This plate carries the laser scanner of a small indoor robot and ties its lower and upper posts together. Sizes are in mm from the plate's centre, x to the left, y to the tail.

- Below: round posts, 9.5 across with M5 threads, at (±109, ±152); hexagon spacers, 9.5 across, at (±155, ±71). The spacers' M5 studs pass up into 20 square posts.
- A 2.5 pin, 7.75 to the right and 7.75 tailward of each stud, keeps its square post from turning.
- Scanner: 0.8 kg, four M5 threads at (±35, ±35), screwed from below.
- Stop button: 22.3 hole at (-78, 149), pushed down with 200 N.
- Cable grommets for 16 holes and 3.5 panels at (-75, 102), (-45, 116) and (141, -42).
- Tyres, 170 across, have their inner faces at x = ±185 and their axis 35 below the plate. Their shoulders are rounded: 148 across at the face, 159 at 3.5 further out, and the full 170 only in the middle, 24 out.
- Stay within 250 of the centre.
- Hands touch the edges. 50 a year.

The payload passes straight from the square posts into the spacers, so the plate mainly carries the scanner and the push on the button. The grommets want a panel of about 3.5 mm; I take 3.42 mm aluminium sheet, 6061-T6. Aluminium isn't stocked in 3.42 mm, so order 3.5 mm, which suits the grommets and lifts what stands on the plate by only 0.08 mm.

The nearest post is 31 mm from the button: 200 N × 31 mm = 6.2 N m. On a strip 60 mm wide, of which the button's hole leaves 37.7 mm, that gives 84 MPa, far below the 240 MPa at which 6061-T6 yields.

The outline is an octagon 402 mm across, cut back at each wheel to x = ±178, which leaves 7 mm to the tyre's face, and 5.4 mm between its rounded shoulders and the slanted ends of the cut-back. Laser cutting makes the outline and the large holes in one go, and follows any change of layout.

The four pin holes are reamed to 2.48 mm, so that the 2.5 mm pins press in. Screw holes are 5.5 mm. There are also four open 5 mm holes and one of 12 mm. The outline and these open holes are chamfered 0.3 mm on both faces for the hands, and the plate is anodised.

The model, in FreeCAD:

```python
"""Middle deck."""

import math

import FreeCAD as App
import Part
from FreeCAD import Vector

DECK_T = 3.42
MIDDLE_PLAN = (201, 84, 201, 178, 73)
NOSE_R, EAR_R, CUT_BACK_R = 8, 2, 9
EDGE_BREAK = 0.3  # on the edges that a hand meets
CLEAR = {3: 3.4, 4: 4.5, 5: 5.5, 6: 6.6}  # clearance holes


def four(x, y, about=(0, 0)):
    """The corners of a rectangle."""
    return [(about[0] + i * x, about[1] + j * y) for j in (-1, 1) for i in (1, -1)]


TALL_POSTS = four(155, 71)
OUTER_POSTS = four(109, 152)
SHORT_POSTS = OUTER_POSTS + TALL_POSTS  # under each tall post a hexagon spacer, whose stud screws into it through the middle deck
POST_PIN_AT = (-7.75, 7.75)
POST_PIN_SEAT = 2.48
MIDDLE_HOLES = {5: four(153, 36), 12: [(114, 52)]}
GROMMETS = [(-75, 102), (-45, 116), (141, -42)]  # lidar supply, computer link, computer supply
GROMMET_HOLE = 16
STOP_AT, STOP_HOLE = (-78, 149), 22.3
LIDAR_SCREWS = four(35, 35)


def about(points, middle):
    return [(middle[0] + x, middle[1] + y) for x, y in points]


POST_PINS = about(TALL_POSTS, POST_PIN_AT)


def deck_plan(half, nose, ear, back_x, back_y):
    quarter = [(nose, -half, NOSE_R), (ear, ear - half - nose, EAR_R), (back_x, -back_y, CUT_BACK_R)]
    side = quarter + [(x, -y, r) for x, y, r in reversed(quarter)]
    corners = side + [(-x, -y, r) for x, y, r in side]
    points = [Vector(x, y, 0) for x, y, r in corners]
    arcs = []
    for i, (x, y, r) in enumerate(corners):
        corner = points[i]
        back = (points[i - 1] - corner).normalize()
        ahead = (points[(i + 1) % len(points)] - corner).normalize()
        inward = (back + ahead).normalize()
        half_angle = back.getAngle(ahead) / 2
        reach = r / math.tan(half_angle)
        arcs.append((corner + back * reach, corner + inward * (r / math.sin(half_angle) - r), corner + ahead * reach))
    edges = []
    for i, (start, middle, end) in enumerate(arcs):
        edges.append(Part.Arc(start, middle, end).toShape())
        edges.append(Part.LineSegment(end, arcs[(i + 1) % len(arcs)][0]).toShape())
    return Part.Face(Part.Wire(edges))


def drills(d, places):
    return [Part.makeCylinder(d / 2, DECK_T + 2, Vector(x, y, -1)) for x, y in places]


def open_rims(face, open_holes):
    """A deck's outline, its openings, and those of its round holes that no screw head or grommet covers."""
    middles = [Vector(x, y, face.CenterOfMass.z) for places in open_holes.values() for x, y in places]
    is_open = lambda wire: len(wire.Edges) > 1 or any((wire.Edges[0].Curve.Center - middle).Length < 0.1 for middle in middles)
    return [wire for wire in face.Wires if is_open(wire)]


def open_edges(deck, open_holes):
    """The edges of those rims, above and below."""
    flats = [face for face in deck.Faces if abs(face.normalAt(0, 0).z) > 0.99]
    return [edge for face in flats for rim in open_rims(face, open_holes) for edge in rim.Edges]


def middle_blank():
    """The middle deck without its reamed holes."""
    blank = deck_plan(*MIDDLE_PLAN).extrude(Vector(0, 0, DECK_T))
    holes = []
    for d, places in [(CLEAR[5], SHORT_POSTS + LIDAR_SCREWS), (GROMMET_HOLE, GROMMETS), (STOP_HOLE, [STOP_AT]), *MIDDLE_HOLES.items()]:
        holes += drills(d, places)
    return blank.cut(holes)


deck = middle_blank()
deck = deck.makeChamfer(EDGE_BREAK, open_edges(deck, MIDDLE_HOLES))
deck = deck.cut(drills(POST_PIN_SEAT, POST_PINS))

result = deck
Part.show(result)
```
